A fixed pin runs across the body of a walking toy and guides both legs; it is made up of two of these pieces, crossed at right angles on one axis. From the body's middle, the side plates' inner faces are at 16.5 mm and their outer faces at 19 mm on both sides. Each plate has a cross-shaped hole whose arms measure 7.4 x 2.4 mm. Outside the plates, rings with the same hole are pressed on, and the last ends at 30 mm. The motor's rear end comes within 7.8 mm of the pin's axis between the plates. A leg sliding on the pin, 22.9 mm from the middle, may load it with the toy's whole weight of 1.8 N. The pin must not shift sideways. Each batch of plywood is gauged and sorted in steps of 0.1 mm, and its thickness, here 2.5 mm, is entered in the program; the slots and holes follow it. Indoor use; 40,000 pieces a year.

The cross-shaped holes call for two flat strips, so each is laser-cut from 2.5 mm plywood, 60 mm long, to end flush with the last ring.

From the middle to one end runs a slot 2.4 mm wide, 0.1 mm under the gauged sheet. Two strips slide into each other from opposite ends and grip, and one shape serves for both.

Outside the plates the strip is 7.5 mm wide, 0.1 mm over its hole. Between them it widens to 10.5 mm over a length of 33 mm. These shoulders meet the plates' inner faces and stop the pin from shifting, and they still clear the motor.

The load acts 3.9 mm outside the plate, which gives 1.8 x 3.9 = 7 N mm. On each side one of the two strips is unslotted. Even if it lies flat and carries the load alone, with a section modulus of 7.8 mm³, it sees only 0.9 MPa.

The end corners have 0.3 mm chamfers, so that the rings start easily.

The model, in CadQuery:

```python
"""Pin strip."""

import cadquery as cq

T = 2.5
THICK = 3  # plywood of eccentrics and collars, 0.3 to 0.7 over T, which gives the legs their end play
GRIP = 0.1  # a slot is this much smaller than its tab
LEAD_IN = 0.3  # chamfer on the ends of keys and pin strips
SHOULDER_Y = 21.5  # outer face of the shoulder spacer, on which the leg slides
OUTER = SHOULDER_Y - T  # faces of the side plates
INNER = OUTER - T
CROSS = 7.5
CROSS_SHOULDER = 10.5  # width of the strips between the side plates
COLLAR_Y = SHOULDER_Y + THICK / 2
SHOULDER_CAP_Y = COLLAR_Y + 1.5 * THICK + T / 2

reach = SHOULDER_CAP_Y + T / 2
strip = (
    cq.Workplane("XY")
    .box(2 * reach, CROSS, T)
    .edges("|Z")
    .chamfer(LEAD_IN)
    .union(cq.Workplane("XY").box(2 * INNER, CROSS_SHOULDER, T))
    .cut(cq.Workplane("XY").box(reach, T - GRIP, T, centered=(False, True, True)))
)

result = strip
```
